- Closes the rod end of a nitrogen strut, and guides and seals its rod.
- Datum: the barrel's end face, depths measured inward.
- Barrel: 82 mm outside, M68 x 2 thread 24 mm deep, 62 mm bore from 30 mm on.
- Rod: hard-chromed, 49.95 mm, sliding 134 mm at up to 0.27 m/s.
- Piston: 61.4 mm across. Its back comes to 41.8 mm deep once the strut is installed. If charged loose, it rests on this part with 32 kN.
- Seals: U-cup for a 50 x 58 x 6.3 mm housing; 2 mm O-ring with 1.4 mm back-up ring in the barrel's bore.
- A rubber bellows, 80 mm across its folds and with a cuff 66 mm outside, grips a 60 mm seat 8 mm long, outside the barrel.
- Gas at 165 bar as filled and 340 at worst, with a little oil. Dust outside.
- 400 a year.

A chromed rod sliding straight in the gland wants a bearing metal, and a gas closure must not be brittle. Ductile iron EN-GJS-500-7 gives graphite for the rod and 7% elongation, so no separate bush is needed. Continuous-cast bar is turned, with thread, grooves and bore in one chucking so that they run true.

The nose ends at 40 mm, 1.8 mm short of the installed piston. Charged loose at 165 bar, it takes 32 kN from the piston and 17 from gas on the ring area. The weakest section for this thrust is under the O-ring groove: 50 kN on π/4 × (59² − 50²) = 770 mm² is 65 MPa, against a yield of 320. The gas at its worst loads the nose harder. It fills the rod's gap as far as the U-cup, and at 340 bar the hoop stress at the nose's bore is 34 × (61.9² + 50²) / (61.9² − 50²) = 162 MPa. With the 34 MPa of pressure on the bore that counts as 196, and the yield is still 1.6 times as much.

The U-cup sits in the 12 mm collar, outside the thread, with the long bore between it and the gas to steady the rod. Two 5 mm holes on a 72 mm circle take a pin spanner. They lie under the bellows' folds, so its cuff is first slipped off the seat and back along the rod.

The model, in CadQuery:

```python
"""Balancer gland."""

import math
import cadquery as cq

CORD_GROOVE = (2.8, 1.5)
BARREL_D = 82
BARREL_BORE = 62
BARREL_THREAD, THREAD_LONG, RELIEF, NOSE, COLLAR = (68, 2), 24, 4, 16, 12
ROD_D = 50
BOOT_SEAT = (60, 8)

THREAD_R, RELIEF_R = BARREL_THREAD[0] / 2, BARREL_THREAD[0] / 2 - 1.6
BACK_RING_AT, BACK_RING_WIDE = THREAD_LONG + NOSE / 2, 1.4  # from the barrel's end; the ring shuts the nose's gap on the side away from the gas
SEAL_AT = BACK_RING_AT + BACK_RING_WIDE + CORD_GROOVE[0] / 2
ROD_SEAL, ROD_SEAL_Z = (58, 6.3), -8  # diameter and width of the seal's housing, to ISO 5597, and its place in the gland's collar
PIN_CIRCLE, PIN_D, PIN_DEPTH = 72, 5, 6


def plug_section(bore):
    """What screws into an end of the barrel, from its collar on: relief, thread, and the nose with its back-up ring and O-ring."""
    r, groove = bore / 2 - 0.05, (BACK_RING_AT, SEAL_AT + CORD_GROOVE[0] / 2)
    floor = bore / 2 - CORD_GROOVE[1]
    return [
        (BARREL_D / 2, -COLLAR), (BARREL_D / 2, 0),
        (RELIEF_R, 0), (RELIEF_R, RELIEF),
        (THREAD_R, RELIEF), (THREAD_R, THREAD_LONG - 1), (THREAD_R - 1, THREAD_LONG),
        (r, THREAD_LONG), (r, groove[0]), (floor, groove[0]), (floor, groove[1]), (r, groove[1]),
        (r, THREAD_LONG + NOSE - 1), (r - 1, THREAD_LONG + NOSE),
    ]


def gland_section():
    r, floor, end = ROD_D / 2, ROD_SEAL[0] / 2, THREAD_LONG + NOSE
    groove = [(r, ROD_SEAL_Z), (floor, ROD_SEAL_Z), (floor, ROD_SEAL_Z + ROD_SEAL[1]), (r, ROD_SEAL_Z + ROD_SEAL[1])]
    seat_r, tip = BOOT_SEAT[0] / 2, -COLLAR - BOOT_SEAT[1]
    outside = [(seat_r - 1, tip), (seat_r, tip + 1), (seat_r, -COLLAR), *plug_section(BARREL_BORE)]
    inside = [(r + 1, tip), (r, tip + 1), *groove, (r, end - 1), (r + 1, end)]
    return inside[::-1] + outside


gland = cq.Workplane("XZ").polyline(gland_section()).close().revolve(360, (0, 0), (0, 1))

# for a pin spanner
pin_tip = PIN_D / 2 * math.tan(math.radians(20))
pin_hole = (
    cq.Workplane("XZ")
    .polyline([
        (0, -COLLAR - 1),
        (PIN_D / 2, -COLLAR - 1),
        (PIN_D / 2, -COLLAR + PIN_DEPTH),
        (0, -COLLAR + PIN_DEPTH + pin_tip),
    ])
    .close()
    .revolve(360, (0, 0), (0, 1))
)
for x in (PIN_CIRCLE / 2, -PIN_CIRCLE / 2):
    gland = gland.cut(pin_hole.translate((x, 0, 0)))

result = gland
```
